- Carries the head of a pipetting arm and lets it rise 30 mm and swivel 90° each way. Below 12 mm of lift it must stand straight ahead.
- Heights are from the base plate's top, with the spindle fully down.
- Bearings: 20.1 mm bore, at 70 to 86 and 161 to 178.5.
- Upper post: a 20 mm seat from 178.5 to 219, crossed along Y by two M3 screws at 187 and 210.
- Fixed dog screw: 4.5 mm across, from +Y at 51, its tip 8 mm from the axis. It has to end both motions.
- Lock pad: 4 mm across, from +Y at 89, pressing with 375 N.
- Inside: a cable coil 13 mm across, with edge guards at both ends; it turns out sideways at 10.5.
- Bending: 3.6 N m at the lock pad, 1.5 N m at the upper bearing.
- 60 a year.

The bearings fix the outside at 20 mm, and the coil with its guards wants a 16 mm bore, which leaves a 2 mm wall. Bending stress at the pad is 3600/464 = 8 MPa. The piece is turned from drawn 6061-T6 tube, milled and anodised for wear. It is 205 mm long, from height 14 to 219.

A window in the foot does the limiting. It is cut over just more than half the tube, so its side edges meet the dog at 90° each way, and its lower edge meets it at 30 mm of lift. Above the window a 4.6 mm gate takes the 4.5 mm dog, so the last 12 mm down are possible only straight ahead. The gate's mouth flares by 2 mm a side to lead the dog in.

The round dog is held straight only once its middle has passed the flare, 2.25 + 2 = 4.25 mm of travel after it starts into the gate. The window's upper edge therefore meets the dog at 12 + 4.25 = 16.25 mm of lift (`GATE_LIFT`), and the arm swivels freely from there up. With that edge at 14 mm, only the last 9.75 mm would be straight: at 12 mm of lift the dog would still lie in the flare, and the arm could stand 8° off.

At full lift the gate ends 2.75 mm below the lock pad, so the pad always presses on whole tube. Two 3.2 mm cross holes pass the M3 screws.

The part in CadQuery (millimetres):

```python
"""Spindle, drawn from its own foot, which is 14 mm above the base plate's top. The height constants count from the bench, 11 mm below that top."""

import cadquery as cq

LIFT = 30
KEEPER_Z = 62
DOG_D = 4.5
GATE_W, GATE_LIFT, GATE_FLARE, GATE_R = 4.6, 16.25, 2, 1.6  # the post swivels freely only above this lift, and is held straight from 4.25 below it
SPINDLE_D, SPINDLE_BORE, SPINDLE_Z = 20, 16, (25, 230)
SPINDLE_SCREWS = (198, 221)
SPINDLE_WINDOW = (KEEPER_Z - DOG_D / 2 - LIFT, KEEPER_Z + DOG_D / 2 - GATE_LIFT)


def gate_points():
    """The slot above the spindle's window, with a flared mouth: it takes the dog screw only when the arm stands straight ahead."""
    w, mouth, top = GATE_W / 2, SPINDLE_WINDOW[1] - SPINDLE_Z[0], KEEPER_Z + DOG_D / 2 + 1 - SPINDLE_Z[0]
    side = [(w + GATE_FLARE, mouth - 4), (w + GATE_FLARE, mouth), (w, mouth + GATE_FLARE), (w, top)]
    return [*side, *((-x, z) for x, z in side[::-1])]


foot, top = SPINDLE_Z
window = (
    cq.Workplane("XY")
    .box(2 * SPINDLE_D, SPINDLE_D + DOG_D / 2, SPINDLE_WINDOW[1] - SPINDLE_WINDOW[0], centered=(True, False, False))
    .translate((0, -DOG_D / 2, SPINDLE_WINDOW[0] - foot))
)
gate = (
    cq.Workplane("XZ")
    .polyline(gate_points())
    .close()
    .extrude(-SPINDLE_D)
    .edges("|Y and >Z")
    .fillet(GATE_R)
)
screws = (
    cq.Workplane("XZ")
    .pushPoints([(0, z - foot) for z in SPINDLE_SCREWS])
    .circle(3.2 / 2)
    .extrude(SPINDLE_D, both=True)
)

spindle = (
    cq.Workplane("XY")
    .circle(SPINDLE_D / 2)
    .circle(SPINDLE_BORE / 2)
    .extrude(top - foot)
    .faces("<Z or >Z")
    .edges()
    .chamfer(0.6)
    .cut(window)  # its edges end lift and swivel
    .cut(gate)
    .cut(screws)
)

result = spindle
```
